When a child pushes a lead plug into a toy's motor unit, this part meets the plug's pin and passes the current to the motor's wire.

Datum: a small plastic ledge inside the case, and the inner face of the wall beside it.

- The ledge reaches 3.4 mm out from the wall and is 2.4 mm wide. The part is fixed on it for good; the ledge may be shaped to suit.
- The pin is 2.3 mm across and nickel plated. It comes through the wall, parallel to the ledge and 8.5 mm below it, and stops 5.3 mm from the wall.
- The socket's floor reaches 4.4 mm from the wall. Without a plug, the part must not press on it.
- Contact force at least 1 N, over thousands of insertions.
- 1.5 V; 0.3 A running, 1.3 A at worst.
- A wire of 1 mm is soldered on.
- 40,000 a year.

One strip has to be spring, conductor and solder tag, which points to phosphor bronze, stamped and bent. Nickel plating matches the pin.

The strip is 0.3 mm thick and 4 mm wide. Its foot lies on the ledge, and a 1.3 mm hole takes a plastic pin that is melted over to hold it. The foot's end stops 0.2 mm from the wall, which keeps the part from turning.

From the foot the leaf bends down across the pin's path and runs 2.3 mm past the pin's axis, so the tip always lands on it. Bent 4 degrees further than it sits, the leaf is pushed back 0.6 mm by the plug. Leaf and foot flex together and press with about 1.3 N. That makes 1.3 x 8.5 = 11 Nmm, or 185 MPa in the full strip and about 275 MPa beside the hole, within a spring temper.

A lug 1.6 mm wide stands 2.2 mm out beside the foot. The wire is soldered there, away from the leaf that flexes.

CAD program (build123d, mm):

```python
"""Motor terminal. A leaf that the plug's tip presses back, with a solder lug beside its foot.

The origin is the middle of the hole, on top of the ledge and 2.1 mm from the wall; X points to the wall, Z up.
Drawn as it sits with the plug in: it is made with the leaf bent 4 degrees further, toward the wall.
"""

from build123d import *

CASE_L = 30
STRIP, BEND_R = 0.3, 0.6  # contact strip
STAKE_HOLE = 1.3
TERMINAL_W, TERMINAL_Z, TERMINAL_X, TERMINAL_TAB, TERMINAL_TIP, TERMINAL_LUG, SOLDER_W = 4, -1.5, 11.4, 13.3, -12.3, 2.2, 1.6  # the case wall clocks the tab
RIVET_REACH = 6.8
LEAF_X = CASE_L / 2 - RIVET_REACH - STRIP / 2 - TERMINAL_X
TERMINAL_LEAF = [(TERMINAL_TAB - TERMINAL_X, STRIP / 2), (LEAF_X, STRIP / 2), (LEAF_X, TERMINAL_TIP - TERMINAL_Z)]


def turned(*profile):
    """A round body about Z, from (radius, z) corners."""
    with BuildPart() as body:
        with BuildSketch(Plane.XZ):
            Polygon(*profile, align=None)
        revolve(axis=Axis.Z)
    return body.part


def pin(d, z0, z1, at=(0, 0)):
    """A straight seat."""
    return Pos(*at) * turned((0, z0), (d / 2, z0), (d / 2, z1), (0, z1))


def strip_leg(plane, corners, width):
    """A leg of contact strip, bent at the corners of its middle line."""
    with BuildPart() as leg:
        with BuildSketch(plane):
            with BuildLine():
                FilletPolyline(*corners, radius=BEND_R + STRIP / 2)
            trace(line_width=STRIP)
        extrude(amount=width / 2, both=True)
    return leg.part


with BuildPart() as part:
    add(strip_leg(Plane.XZ, TERMINAL_LEAF, TERMINAL_W))
    with BuildSketch():
        with Locations((0, TERMINAL_W / 2)):
            Rectangle(SOLDER_W, 2 * TERMINAL_LUG)
    extrude(amount=STRIP)
    add(pin(STAKE_HOLE, 0, STRIP), mode=Mode.SUBTRACT)

result = part.part
```
